On a robot's forearm, a hose for air and signals starts from an angle coupling. The coupling has to be held on the outside of the forearm without drilling it.

- The forearm is a painted round casting, 164 mm across, with 50 mm of its length free for the fixing.
- The fixing is a two-part clamp. This part is the half that carries the coupling; a plain opposite half closes it.
- The coupling has an M10 stud 8 mm long and a flat 40 mm across. It points straight out from the forearm's axis, 15° from the joint between the halves, in the middle of the width.
- The hose pulls with up to 100 N in any direction as the wrist moves.
- It must come off with hand tools when the hose is changed.
- Wet chips and coolant; 1,000 a year.

A half ring needs no machining from solid. A strip of S355 is laser cut, rolled to 164 mm inside, then milled flat under the coupling, drilled and tapped in jigs and painted.

The wall is 10 mm because it has to hold threads both ways. The M10 coupling thread goes straight through it and takes the full 8 mm of the stud. The four M4 threads for the clamp screws run into its ends, in the middle of the wall, with 3 mm of steel on either side at the mouth. The wall curves away from them, which leaves 2.1 mm outside at the thread's end, 12 mm down, and 1.7 mm where the coupling's seat is milled.

Each end stops 1 mm short of the centre plane. Two halves then leave a 2 mm gap, so the screws pull the ring tight on a painted casting instead of closing it on itself.

The M4 threads lie 8 mm from either edge of the 50 mm width and the coupling's thread lies at 25 mm, so they miss each other although the coupling sits close to the joint.

On the bare round, the coupling's 40 mm flat would touch along one line and stand 2.2 mm clear at its sides, so the hose could rock it and work the stud loose. A flat 1 mm deep is therefore milled there across the full 50 mm width, square to the coupling's thread. That gives a seat 27 mm wide, and leaves 9 mm of wall for the 8 mm stud and 1.6 mm of steel over the tapping holes of the two M4 threads beneath it.

The model, in OpenSCAD:

```openscad
// Clamp saddle.

$fn = 96;

TUBE_D = 164;
CLAMP_W = 50;
CLAMP_T = 10;
CLAMP_SPLIT = 1;
CLAMP_R = TUBE_D / 2 + CLAMP_T;
COUPLING_ANGLE = 15;
COUPLING_D = 40;
SEAT_DEPTH = 1;  // leaves 1.6 over the screws' tapping holes

SCREW_D = 4;
SCREW_PITCH = 0.7;
SCREW_TAP_DRILL = 3.3;
SCREW_DEPTH = 12;
SCREW_X = (TUBE_D + CLAMP_T) / 2;
SCREW_Z = (CLAMP_W - 16) / 2;

COUPLING_THREAD_D = 10;
COUPLING_THREAD_DEPTH = CLAMP_T + 4;

eps = 0.01;

module half_band() {
    linear_extrude(CLAMP_W)
        difference() {
            circle(CLAMP_R, $fn = 360);
            circle(TUBE_D / 2, $fn = 360);
            translate([-TUBE_D, -TUBE_D])
                square([2 * TUBE_D, TUBE_D + CLAMP_SPLIT]);
        }
}

// A tapped hole from the origin up along z, with the drill's point below the thread.
module tapped_hole(d, drill, depth, pitch) {
    drill_depth = depth + 2 * pitch;
    point = drill / 2 * tan(20);
    rotate_extrude()
        polygon([
            [0, -eps], [d / 2, -eps], [d / 2, depth],
            [drill / 2, depth], [drill / 2, drill_depth],
            [0, drill_depth + point]
        ]);
}

difference() {
    half_band();

    // the coupling's flat seat
    rotate([0, 0, COUPLING_ANGLE])
        translate([CLAMP_R - SEAT_DEPTH, -COUPLING_D / 2, -eps])
            cube([SEAT_DEPTH + 1, COUPLING_D, CLAMP_W + 2 * eps]);

    // screw threads
    for (x = [-SCREW_X, SCREW_X], z = [-SCREW_Z, SCREW_Z])
        translate([x, CLAMP_SPLIT, CLAMP_W / 2 + z])
            rotate([-90, 0, 0])
                tapped_hole(SCREW_D, SCREW_TAP_DRILL, SCREW_DEPTH, SCREW_PITCH);

    // coupling thread
    rotate([0, 0, COUPLING_ANGLE])
        translate([CLAMP_R, 0, CLAMP_W / 2])
            rotate([0, -90, 0])
                cylinder(d = COUPLING_THREAD_D, h = COUPLING_THREAD_DEPTH);
}
```
